Design the moving upper jaw of a cable grip. A hand-closed clamp presses it down on the folded braid of a shielded cable, which lies in a fixed cradle of radius 4.75. It must suit cables of 5.5 to 9.0 mm, measured over the folded braid, and earth the braid to the cover it slides in.

Use the jack's plug face centre as origin, with the cable toward −y and z up; mm. With a cable of 8.2 over the braid, the braid's top is at z 2.9. From there the jaw needs 0.8 up and 3.0 down. The cover guides it in a slot from y −25.9 to −24.7, 14.1 wide, under a roof at z 8.3, and stops it from below at z 0.6. Between this slot and the wire cap, whose back is at y −22.0, the cover has a rib on each side; they leave 7.6 between them at the roof and more below. A coil spring, 2.4 outside, 1.9 inside and 8.0 free, stands at y −23.45 under that roof. The cover's rear opening has a radius of 4.75 centred on z 0.25.

The clamp's arch covers y −32.85 to −29.65 and presses with about 40 N. It must not slide off lengthwise. The neck ends at y −33.9. We build 500,000 a year.

The jaw is a conductor under load, and a small zinc die casting with nickel plating does both jobs with a straight draw.

A plate 14.0 wide and 1.0 thick slides in the 1.2 slot. At the 8.2 setting it spans z 3.6 to 7.5, which leaves exactly 0.8 to the roof and 3.0 to the lower stop. Gussets tie it to the arm.

The arm is 6.0 wide and 0.8 thick at its crown, with a seat of radius 4.5 and three cross ribs 0.3 high to bite into the braid. The clamp presses directly over the cable, so most of its load passes straight through the arm.

An end flange 0.85 thick and a collar leave a saddle 3.55 long for the 3.2 arch. The flange stands 0.6 above the crown, so the arch can't slide off the end. The collar stands only 0.1 above it and is no firm stop, but on that side the arm runs on into the cover. The collar's radius of 4.65 passes the rear opening. A 1.7 peg centres the spring, which is 7.3 long at the lowest setting and so still pushes.

The part in CadQuery (millimetres):

```python
"""Tongue."""

import math

import cadquery as cq

WALL, PLAY = 1.0, 0.1
DRAFT = 0.6
SHELL_Z = 9.3
ROOF_Z = SHELL_Z - WALL
ARM_Y = -29.5
STAKE_H = 0.6
NECK_Y = -33.9
FLANGE_T = 0.85
ENTRY_R = 4.75
ENTRY_Z = 0.25
SADDLE_X = 3.0
SADDLE_Z = -0.85
GRIP_Y, GRIP_H, GRIP_ARC = (-32.8, -31.2, -29.6), 0.3, 70   # cross ribs under this jaw, and the same in the cradle
BRAID_D = 8.2
CABLE_Z = SADDLE_Z - ENTRY_R + GRIP_H + BRAID_D / 2
TONGUE_Z, TONGUE_T, TONGUE_R, CROWN_R = CABLE_Z + BRAID_D / 2 + GRIP_H, 0.8, 4.5, 4.3
TONGUE_Y, COLLAR_X, TONGUE_UP, TONGUE_DOWN = -22.1, 3.6, 0.8, 3.0
SLIDER_X, SLIDER_Y, SLIDER_T = 7.0, -25.8, 1.0
SLIDER_Z = STAKE_H + TONGUE_DOWN
SPRING_Y = -23.45
SPRING_D = 2.4
PEG_D = 1.7
SPRING_Z = TONGUE_Z + TONGUE_T
CAP_BACK = -22.0


def across(y):
    """The x, z plane at y; it faces the cable."""
    return cq.Workplane("XZ", origin=(0, y, 0))


def arched(y0, y1, half_width, bottom, top, radius):
    """A bar from y0 to y1 with a flat bottom, upright sides and a round crown."""
    shoulder = top - radius + math.sqrt(radius**2 - half_width**2)
    return (
        across(y0)
        .moveTo(-half_width, bottom)
        .lineTo(half_width, bottom)
        .lineTo(half_width, shoulder)
        .threePointArc((0, top), (-half_width, shoulder))
        .close()
        .extrude(y0 - y1)
    )


def grip_ribs(radius):
    """Cross ribs that bite into the braid, under the crown of a seat of that radius."""
    return (
        cq.Workplane("YZ")
        .pushPoints([(y, radius) for y in GRIP_Y])
        .polygon(6, 2 * GRIP_H / math.cos(math.pi / 6))
        .revolve(GRIP_ARC, (0, 0), (1, 0))
        .rotate((0, 0, 0), (0, 1, 0), -GRIP_ARC / 2)
    )


def tongue_seat():
    return (
        across(NECK_Y)
        .center(0, TONGUE_Z - TONGUE_R)
        .circle(TONGUE_R)
        .extrude(NECK_Y - CAP_BACK)
    )


tongue = arched(NECK_Y, TONGUE_Y, SADDLE_X, 0, SPRING_Z, CROWN_R)

# End flange: it nests in the cradle on a thin cable
flange = arched(
    NECK_Y, NECK_Y + FLANGE_T, ENTRY_R - PLAY, TONGUE_Z - 1.5, SPRING_Z + 0.6, 7
)
tongue = tongue.union(flange.edges("|Y").fillet(0.45))

# Collar that stiffens the root, slider, gussets and spring seat
collar_r = ENTRY_R - PLAY
tongue = tongue.union(
    arched(
        ARM_Y, SLIDER_Y + SLIDER_T / 2, COLLAR_X, 0, ENTRY_Z - TONGUE_UP + collar_r, collar_r
    )
)
slider = (
    cq.Workplane("XY", origin=(0, SLIDER_Y + SLIDER_T / 2, SLIDER_Z))
    .rect(2 * SLIDER_X, SLIDER_T)
    .extrude(ROOF_Z - TONGUE_UP - SLIDER_Z, taper=DRAFT)
)
slider_root = (
    cq.Workplane("XY", origin=(0, SLIDER_Y + SLIDER_T / 2, 0))
    .rect(2 * COLLAR_X, SLIDER_T)
    .extrude(SLIDER_Z)
)
tongue = tongue.union(slider_root).union(slider)

gusset = [
    (SLIDER_Y + SLIDER_T / 2, 0),
    (SLIDER_Y + SLIDER_T / 2, ROOF_Z - TONGUE_UP),
    (SLIDER_Y + 1.5 * SLIDER_T, ROOF_Z - TONGUE_UP),
    (TONGUE_Y, SLIDER_Z),
    (TONGUE_Y, 0),
]
for s in (1, -1):
    tongue = tongue.union(
        cq.Workplane("YZ", origin=(s * SADDLE_X, 0, 0))
        .polyline(gusset)
        .close()
        .extrude(-s * 1.3)
    )

spring_seat = cq.Workplane("XY", origin=(0, SPRING_Y, SPRING_Z))
tongue = tongue.union(spring_seat.circle(SPRING_D / 2 + PLAY).extrude(-0.5))
tongue = tongue.union(spring_seat.circle(PEG_D / 2).extrude(WALL))

tongue = tongue.cut(tongue_seat())
tongue = tongue.union(grip_ribs(TONGUE_R).translate((0, 0, TONGUE_Z - TONGUE_R)))

result = tongue
```
